Front part of a tilting underwater camera head; a rear shell closes it. Datum: head centre, x along the tilt axis, y rearward, z up.

- Fork arms: inner faces at x = ±31. A 2.5 mm stop pin reaches in to x = 29 on the left, 13.5 mm ahead of the axis; tilt is ±140 degrees.
- On the tilt axis, each side: bearing 21 × 5 from |x| = 21.5, 1 mm washer, 21 × 3 seal ending at 30.5.
- A fixed gear, radius 23, at x = 16.2 to 19.2.
- Zoom camera: 31 mm wide; its 26 mm lens ends at y = −33.8. Its bracket needs M2 threads at y = 1, x = ±5.5, z = −25.
- Lens window: 27 × 2.5 mm, removable.
- Rear shell: holds the joint's O-ring, which runs at x = ±27.3 and z = ±31. Four M2.5 screws at x = ±12.3, z = ±36.8 join it, and two 2 mm dowels at x = 0, z = 37 and x = 4, z = −37 place it.
- Four lamps: 9.6 mm boards, 1.5 W each, behind 15 × 2 mm windows. They must light the pipe's wall as well as the way ahead.
- 1.5 MPa outside, up to 50 °C. 60 a year.

The tilt bearings decide where the head is split. With the joint at y = 13, behind the axis, both 21 mm seats lie whole in this shell and are bored in line, and no seal crosses a joint. Sharp mouths at x = ±30.5 would shave the seals' rubber-covered cases as they are pressed in, so each seat opens with a 0.3 mm lead-in chamfer. That leaves 2.7 mm of the seal's 3 mm in the full bore.

It starts as a turned ball of radius 44.5 in 6061, milled flat at x = ±30.5 to leave 0.5 mm to each arm. Inside, stepped pockets pass between gear and lamps. The stop is an arc slot 2 mm deep.

The lens window rests on a lip 2.3 mm thick, so water presses it onto its O-ring; an M28 × 0.75 thread takes its retaining ring. The lamps sit two above and two below the lens, toed out by 25 degrees to reach the wall. Each well has a scoop milled along the lens axis to let light out forward. The boards lie on the shell's own metal, which carries off their 6 W.

The part in CadQuery (millimetres):

```python
"""Head front shell."""

import math
import cadquery as cq

PITCH = {2: 0.4, 2.5: 0.45}
GLAND = {1: (1.4, 0.75)}  # O-ring cord: groove width, depth
DRILL_POINT = 140
PRESS = 0.006
SIDES = (1, -1)
NY = cq.Vector(0, -1, 0)
BALL_R, BALL_X, SPLIT_Y = 44.5, 30.5, 13
HEAD_ROOM_X = 20.5
HEAD_BEARING_D = 21
HEAD_BEARING_X = 21.5
TILT_RANGE, STOP_R, STOP_D, STOP_DEPTH = 140, 13.5, 2.5, 2
SHELL_SCREWS = [(s * 12.3, t * 36.8) for s in SIDES for t in SIDES]
SHELL_DOWELS = [(0, 37), (4, -37)]
LENS_THREAD = 28
LENS_FACE = -42.3
LENS_RING_T = 3.3
WINDOW_T = 2.5
WINDOW_Y = LENS_FACE + LENS_RING_T
LAMP_AZIMUTH, LAMP_WELL_D, SCOOP_R, SCOOP_AT, SCOOP_Y = 28, 19, 9, 36.5, -21  # each floodlight's oval mouth is a well, and a scoop that lets its light out along the lens axis
LAMP_TOE, LAMP_OFFSET, LAMP_FACE = 25, 25, 29.5  # the lamps look ahead, toed out to light the pipe's wall too
LAMP_THREAD, LAMP_PITCH, LAMP_RING_T = 16, 0.5, 2.2
PANE_T = 2
PANE_SEAL_R = 6.25
LAMP_BOARD_D = 9.6
LAMP_DEPTH = 3.6
LAMP_WIRE_X = -3.6
LAMP_WIRE_D = 2.5
BLOCK_FOOT_Y = 1
BLOCK_FOOT_SCREWS = [(-5.5, -25), (5.5, -25)]


def drilled(d, full, drill_d, end):
    """A blind hole down -y from the origin: d wide to the depth full, then drill_d wide to the drill's point."""
    r, drill_r = d / 2, drill_d / 2
    tip = end + drill_r / math.tan(math.radians(DRILL_POINT / 2))
    return (
        cq.Workplane("XY")
        .polyline([(0, 0), (r, 0), (r, -full), (drill_r, -full), (drill_r, -end), (0, -tip)])
        .close()
        .revolve(360, (0, 0, 0), (0, 1, 0))
    )


def tapped(m, depth):
    """A blind thread is drilled two pitches deeper than it is tapped."""
    pitch = PITCH[m]
    return drilled(m, depth, round((m - pitch) * 20) / 20, depth + 2 * pitch)


def reamed(d, depth):
    return drilled(d, depth, d - 0.2, depth + 0.7)


def polar(r, degrees):
    return r * math.cos(math.radians(degrees)), r * math.sin(math.radians(degrees))


def on_y(y):
    """Workplane across Y: its axes are x and z, and it looks toward -y."""
    return cq.Workplane("XZ", origin=(0, y, 0))


def room(floor, x0, x1, z0, z1):
    """A pocket with round corners, from the split down to floor."""
    return (
        on_y(floor)
        .center((x0 + x1) / 2, (z0 + z1) / 2)
        .rect(x1 - x0, z1 - z0)
        .extrude(floor - SPLIT_Y)
        .edges("|Y")
        .fillet(4.2)
    )


def seal_groove(seat, r, cord):
    """Groove for a face O-ring of radius r, sunk below the seat."""
    width, depth = GLAND[cord]
    return seat.circle(r + width / 2).circle(r - width / 2).extrude(-depth)


LAMP_WAYS = [cq.Vector(s * polar(1, LAMP_AZIMUTH)[1], 0, t * polar(1, LAMP_AZIMUTH)[0]) for t in SIDES for s in SIDES]  # two floodlights above the lens and two below


def lamp_plane(way):
    """Z is the lamp's axis, and X points away from the lens."""
    cos, sin = polar(1, LAMP_TOE)
    outward = way * cos - NY * sin
    return cq.Plane(origin=outward * LAMP_OFFSET, xDir=outward, normal=NY * cos + way * sin)


LAMP_LEDGE = LAMP_FACE - LAMP_RING_T - PANE_T
LAMP_THREAD_END = LAMP_LEDGE + 2 * LAMP_PITCH
HEAD_ROOMS = [
    (BLOCK_FOOT_Y, -28.5, 25), (-8.5, -22, 25), (-10.5, -22, 23), (-12.5, -22, 22), (-15, -20.8, 20.8), (-20.5, -19, 19), (-23.6, -14, 14),
]  # floor, bottom and top of each step; they pass between the tilt gear and the lamps
LENS_SEAT_Y, LENS_ROOM_Y, LENS_SEAL_R, LENS_STOP = WINDOW_Y + WINDOW_T, -34.2, 11.25, 19
BALL_NOSE, LENS_CORE, LENS_THREAD_END = LENS_FACE + 0.4, 13.6, LENS_SEAT_Y - 1.3

# the ball, with the lens's bore in its nose
shell = (
    cq.Workplane("XY")
    .moveTo(math.sqrt(BALL_R**2 - BALL_NOSE**2), BALL_NOSE)
    .threePointArc((BALL_R, 0), (math.sqrt(BALL_R**2 - SPLIT_Y**2), SPLIT_Y))
    .lineTo(0, SPLIT_Y)
    .lineTo(0, LENS_ROOM_Y + 1)
    .lineTo(LENS_STOP / 2, LENS_ROOM_Y + 1)
    .lineTo(LENS_STOP / 2, LENS_SEAT_Y)
    .lineTo(LENS_CORE, LENS_SEAT_Y)
    .lineTo(LENS_CORE, LENS_THREAD_END)
    .lineTo(LENS_THREAD / 2, LENS_THREAD_END)
    .lineTo(LENS_THREAD / 2, BALL_NOSE)
    .close()
    .revolve(360, (0, 0, 0), (0, 1, 0))
)
# flat sides
shell = shell.intersect(cq.Workplane("XY").box(2 * BALL_X, 3 * BALL_R, 3 * BALL_R))

for floor, bottom, top in HEAD_ROOMS:
    shell = shell.cut(room(floor, -HEAD_ROOM_X, HEAD_ROOM_X, bottom, top))
for floor, _, top in HEAD_ROOMS[1:3]:  # the tilt gear and the lamps' wires reach lower
    for x0, x1 in ((-HEAD_ROOM_X, -8.5), (8.5, HEAD_ROOM_X)):
        shell = shell.cut(room(floor, x0, x1, -top, 0))
shell = shell.cut(on_y(LENS_ROOM_Y).circle(14).extrude(LENS_ROOM_Y))
shell = shell.cut(seal_groove(on_y(LENS_SEAT_Y), LENS_SEAL_R, 1))

# tilt bearings
shell = shell.cut(cq.Workplane("YZ", origin=(-BALL_X, 0, 0)).circle(9).extrude(2 * BALL_X))
seat_r = HEAD_BEARING_D / 2 - PRESS
for s in SIDES:  # with a lead-in for the seals' rubber-covered cases
    seat = (
        cq.Workplane("XY")
        .polyline([
            (s * BALL_X, 0), (s * BALL_X, seat_r + 0.3), (s * (BALL_X - 0.3), seat_r),
            (s * HEAD_BEARING_X, seat_r), (s * HEAD_BEARING_X, 0),
        ])
        .close()
        .revolve(360, (0, 0, 0), (1, 0, 0))
    )
    shell = shell.cut(seat)

# the stop pin's way
way_r = (STOP_D + 0.3) / 2
way_start, way_end = 180 - (TILT_RANGE + 1), 180 + (TILT_RANGE + 1)
stop_way = (
    cq.Workplane("YZ", origin=(BALL_X, 0, 0))
    .moveTo(*polar(STOP_R + way_r, way_start))
    .threePointArc(polar(STOP_R + way_r, 180), polar(STOP_R + way_r, way_end))
    .tangentArcPoint(polar(STOP_R - way_r, way_end), relative=False)
    .threePointArc(polar(STOP_R - way_r, 180), polar(STOP_R - way_r, way_start))
    .tangentArcPoint(polar(STOP_R + way_r, way_start), relative=False)
    .close()
    .extrude(-STOP_DEPTH)
)
shell = shell.cut(stop_way)

for way in LAMP_WAYS:
    lamp = cq.Workplane(lamp_plane(way))
    for d, level in ((LAMP_WELL_D, LAMP_FACE), (LAMP_THREAD, LAMP_THREAD_END), (LAMP_THREAD - LAMP_PITCH, LAMP_LEDGE)):
        shell = shell.cut(lamp.workplane(offset=level).circle(d / 2).extrude(BALL_R - level))
    scoop = on_y(SCOOP_Y).center(SCOOP_AT * way.x, SCOOP_AT * way.z).circle(SCOOP_R).extrude(BALL_R + SCOOP_Y)
    shell = shell.cut(scoop)
    # under the lamp's window: the groove of its O-ring, the pocket of its board and the hole for its wires
    ledge = lamp.workplane(offset=LAMP_LEDGE)
    shell = shell.cut(seal_groove(ledge, PANE_SEAL_R, 1))
    shell = shell.cut(ledge.circle(LAMP_BOARD_D / 2 + 0.1).extrude(-LAMP_DEPTH))
    wire_hole = lamp.workplane(offset=LAMP_LEDGE - LAMP_DEPTH).center(LAMP_WIRE_X, 0).circle(LAMP_WIRE_D / 2).extrude(-8)
    shell = shell.cut(wire_hole)

for hole, y, places in (
    (tapped(2.5, 6), SPLIT_Y, SHELL_SCREWS),
    (reamed(2, 6), SPLIT_Y, SHELL_DOWELS),
    (tapped(2, 4.7), BLOCK_FOOT_Y, BLOCK_FOOT_SCREWS),
):
    for x, z in places:
        shell = shell.cut(hole.translate((x, y, z)))

result = shell
```
